We need the block that anchors the drive screw of a powered knee to its frame. Yearly need: 10.

Zero: the shank tube's axis, at the frame's lower end; x forward, z up.
- Frame: a flat facing rearward at x = -12, with a groove 2 mm deep from z = 43 to 71. M5 screws come through it from the front at y = ±6, z = 49 and 67.
- Screw: vertical at x = -34. Its thrust bearing, 19 × 12 mm, has its lower face at z = 45.5. A cap with a 2 mm spigot and four M3 screws at ±9.3 closes it from above. A pulley runs below z = 43.
- Motor mount: its top lies at z = 48, with two M3 threads at x = -51.3, y = ±9.3. It must slide 0.5 mm either way to tighten a belt. The 22 mm motor stands on it at x = -64.4.
- A power resistor, 21 × 16 mm with one M3 screw, needs a cool metal face. It stands with its legs up, from z = 44.7 to 65.4 and x = -30.4 to -14.6.

The screw presses down with up to 3.9 kN.

The force acts 24 mm behind the groove's floor, so it pushes the block down and also tips it: 3,900 × 0.024 = 94 N m.

The groove takes the push. The block's front edge fills it, and 2 × 26 mm bear 75 MPa. Against tipping, a foot rises to z = 70.95 and takes the upper screws. From the lower edge they have a lever of 24 mm, so each takes about 2 kN, well within an M5.

The bearing's bore is 19 mm and 13.5 mm deep, over a floor 2.5 mm thick with a 16 mm hole. The floor carries the push in shear at 26 MPa.

Behind, a ledge 5.5 mm thick lies on the motor mount. Its two slots give the 0.5 mm each way, and a hollow clears the motor. The resistor screws to a pad on the right flank, and the block draws off its heat. The plain flank would be too low for it: the block's top is at z = 59, so beside the foot 6.4 × 10.9 mm, a fifth of the resistor's face, would hang in air and could overheat. The pad therefore stands out to y = -16, from x = -30.5 to -14.5 and z = 44.5 to 65.5, with the M3 thread in its face. Above the block's top the pad is 2.5 mm thick, which clears the bearing's cap by 0.5 mm. A radius of 3 mm, where it meets the foot, leaves room for the cutter. The resistor sits 3 mm further out than on the plain flank, so the designer who places it is asked to move it and the leads beside it out by as much.

It is milled from 7075, with the ledge's underside square to the bore, so that screw and motor stand parallel.

The part in CadQuery (millimetres):

```python
"""Drive block."""

import math
import cadquery as cq

LEAD_IN = 0.3
PITCH = {1.6: 0.35, 2: 0.4, 2.5: 0.45, 3: 0.5, 4: 0.7, 5: 0.8, 6: 1, 8: 1.25, 12: 1, 16: 1, 18: 1}
CLEAR = {1.6: 1.8, 2: 2.4, 2.2: 2.6, 2.5: 2.9, 2.9: 3.3, 3: 3.4, 4: 4.5, 5: 5.5, 6: 6.6}
BEARING_D = 19
BEARING_W = 12
SHOULDER_D = 16
CAP_HALF = 13
CAP_SPIGOT = 2
CAP_PITCH = 9.3
CAP_GAP = 0.5  # under the cap's flange, so that its screws, at 0.7 N m, clamp even the narrowest outer ring (11.75) with 4.7 kN
CAP_SCREWS = [(a * CAP_PITCH, b * CAP_PITCH) for a in (-1, 1) for b in (-1, 1)]
SPINE_REAR = -12
SCREW_X = -34
BELT_CENTRES = 30.4
BELT_TAKE_UP = 0.5
MOTOR_X = SCREW_X - BELT_CENTRES
BLOCK_Z, BLOCK_TOP, BLOCK_KEY, FOOT_X, FOOT_TOP, MOUNT_T = 43, 59, 2, -19.5, 71, 5
BLOCK_SCREWS = [(s * 6, z) for z in (49, 67) for s in (-1, 1)]
RESISTOR_AT = (-22.5, 50)
PAD_X, PAD_Y, PAD_Z, PAD_T, PAD_CORNER = (-30.5, -14.5), -16, (44.5, 65.5), 2.5, 3  # behind the whole resistor; above the block's top it is thinner, to clear the bearing's cap
THRUST_Z = BLOCK_TOP + CAP_GAP - CAP_SPIGOT
KNEE_MOTOR = dict(d=22, length=66, encoder=(22, 8), shaft=4, reach=16, pilot=11, screw=2, circle=17)
PULLEY_Z = THRUST_Z - BEARING_W
MOUNT_TOP = BLOCK_Z + MOUNT_T
LEDGE_X = -55
LEDGE_T = 5.5
MOUNT_SCREWS = [(-51.3, s * CAP_PITCH) for s in (-1, 1)]


def oblong(x0, x1, y0, y1, z0, z1):
    return cq.Workplane("XY", origin=(x0, y0, z0)).box(x1 - x0, y1 - y0, z1 - z0, centered=False)


def tapped(face, points, d, depth):
    """A blind thread, with the tap drill's hole and point beyond it."""
    core, deep = round(d - PITCH[d], 2) / 2, depth + 2 * PITCH[d]
    tip = deep + core * math.tan(math.radians(20))
    tool = (
        cq.Workplane("XZ")
        .polyline([(0, 0), (d / 2, 0), (d / 2, -depth), (core, -depth), (core, -deep), (0, -tip)])
        .close()
        .revolve(360, (0, 0), (0, 1))
        .val()
    )
    return face.pushPoints(points).eachpoint(lambda loc: tool.moved(loc), True)


def take_up(points, d):
    """Holes drawn out along the belt, so that the motor can tighten it."""
    return (
        cq.Workplane("XY", origin=(0, 0, MOUNT_TOP))
        .pushPoints(points)
        .slot2D(d + 2 * BELT_TAKE_UP, d)
        .extrude(LEDGE_T)
    )


seat, rear, ledge = SPINE_REAR + BLOCK_KEY, SCREW_X - CAP_HALF, MOUNT_TOP + LEDGE_T

upper_pad = (
    cq.Workplane("XY", origin=(0, 0, BLOCK_TOP))
    .moveTo(PAD_X[0], PAD_Y)
    .lineTo(PAD_X[1], PAD_Y)
    .lineTo(PAD_X[1], PAD_CORNER - CAP_HALF)
    .lineTo(FOOT_X, PAD_CORNER - CAP_HALF)
    .lineTo(FOOT_X, PAD_Y + PAD_T + PAD_CORNER)
    .tangentArcPoint((-PAD_CORNER, -PAD_CORNER), relative=True)
    .lineTo(PAD_X[0], PAD_Y + PAD_T)
    .close()
    .extrude(PAD_Z[1] - BLOCK_TOP)
)

# The bearing's seat with a lead-in, and the shoulder's hole below it
bore = (
    cq.Workplane("XZ", origin=(SCREW_X, 0, 0))
    .polyline([
        (0, BLOCK_Z),
        (SHOULDER_D / 2, BLOCK_Z),
        (SHOULDER_D / 2, PULLEY_Z),
        (BEARING_D / 2, PULLEY_Z),
        (BEARING_D / 2, BLOCK_TOP - LEAD_IN),
        (BEARING_D / 2 + LEAD_IN, BLOCK_TOP),
        (0, BLOCK_TOP),
    ])
    .close()
    .revolve(360, (0, 0), (0, 1))
)

top_face = cq.Workplane("XY", origin=(SCREW_X, 0, BLOCK_TOP))
seat_face = cq.Workplane("YZ", origin=(seat, 0, 0))
pad_face = cq.Workplane("XZ", origin=(0, PAD_Y, 0))

block = (
    oblong(rear, seat, -CAP_HALF, CAP_HALF, BLOCK_Z, BLOCK_TOP)
    .union(oblong(FOOT_X, seat, -CAP_HALF, CAP_HALF, BLOCK_TOP, FOOT_TOP - 0.05))
    .union(oblong(*PAD_X, PAD_Y, -CAP_HALF, PAD_Z[0], BLOCK_TOP))
    .union(upper_pad)
    .union(oblong(LEDGE_X, rear, -CAP_HALF, CAP_HALF, MOUNT_TOP, ledge))
    .cut(take_up([(MOTOR_X, 0)], KNEE_MOTOR["d"] + 1))
    .cut(take_up(MOUNT_SCREWS, CLEAR[3]))
    .cut(bore)
    .cut(tapped(top_face, CAP_SCREWS, 3, 5.5))
    .cut(tapped(seat_face, BLOCK_SCREWS[:2], 5, 8.5))
    .cut(tapped(pad_face, [RESISTOR_AT], 3, 6))
    .cut(seat_face.pushPoints(BLOCK_SCREWS[2:]).circle(5 / 2).extrude(FOOT_X - seat))
)

result = block
```
